Two of these strikers ride on the elbow of a painting robot, one for each end of its swing. Each runs into a rubber buffer on the lower arm. Datum: a point on the elbow's milled aluminium pad, 113 mm from the elbow's axis.
- Pad: two M8 threads, 8.5 mm ahead of and behind the datum in the direction of travel. A shoulder 6 mm high stands 18 mm behind the datum.
- Buffer: flat-faced, radius 100 to 127, between 18 and 38 mm above the pad. It must be met squarely, 18 mm ahead of the datum.
- Room: the reducer's case has a radius of 95; the arm sweeps past 41 mm above the pad.
- Load: 6.1 kN toward the shoulder.
- 400 a year, the same piece at both ends if possible.

A plain symmetrical block does for both ends: 36 mm long, from the buffer's face to the shoulder, 28 mm wide and 38 mm high. It backs the whole height of the rubber, passes 3 mm under the arm and stays 4 mm off the reducer's case.

The corners are rounded by 2 mm, which leaves 24 mm of the back flat. The shoulder takes the blow there at 6,100 / (24 × 6) = 42 MPa, so mild steel is enough. The push lies about 25 mm above the shoulder's contact and tips the block with 150 N m. The front screw, 26.5 mm from the back edge, would hold that alone with 5.7 kN.

The M8 heads are sunk 14 mm. Their counterbores leave only 2.5 mm of wall at the striking face, which I accept because the rubber spreads the blow to about 11 MPa. It is milled in two set-ups.

CAD program (CadQuery, mm):

```python
"""Axis 3 dog."""

import cadquery as cq

CLEAR = {3: 3.4, 4: 4.5, 5: 5.5, 6: 6.6, 8: 9, 10: 11, 12: 13.5, 16: 18}
CAP_HEAD = {3: (5.5, 2.5), 4: (7, 3), 5: (8.5, 4), 6: (10, 5), 8: (13, 6), 10: (16, 8)}   # ISO 4762: head and key

BUMPER_SIZE = (36, 28)
BUMPER_PITCH = 17

height, size, grip = 38, 8, 24

stop = (
    cq.Workplane("XY")
    .box(*BUMPER_SIZE, height, centered=(True, True, False))
    .edges("|Z")
    .fillet(2)
    .faces(">Z")
    .workplane()
    .rarray(BUMPER_PITCH, 1, 2, 1)
    .cboreHole(CLEAR[size], CAP_HEAD[size][0] + 1, height - grip)
)

result = stop
```
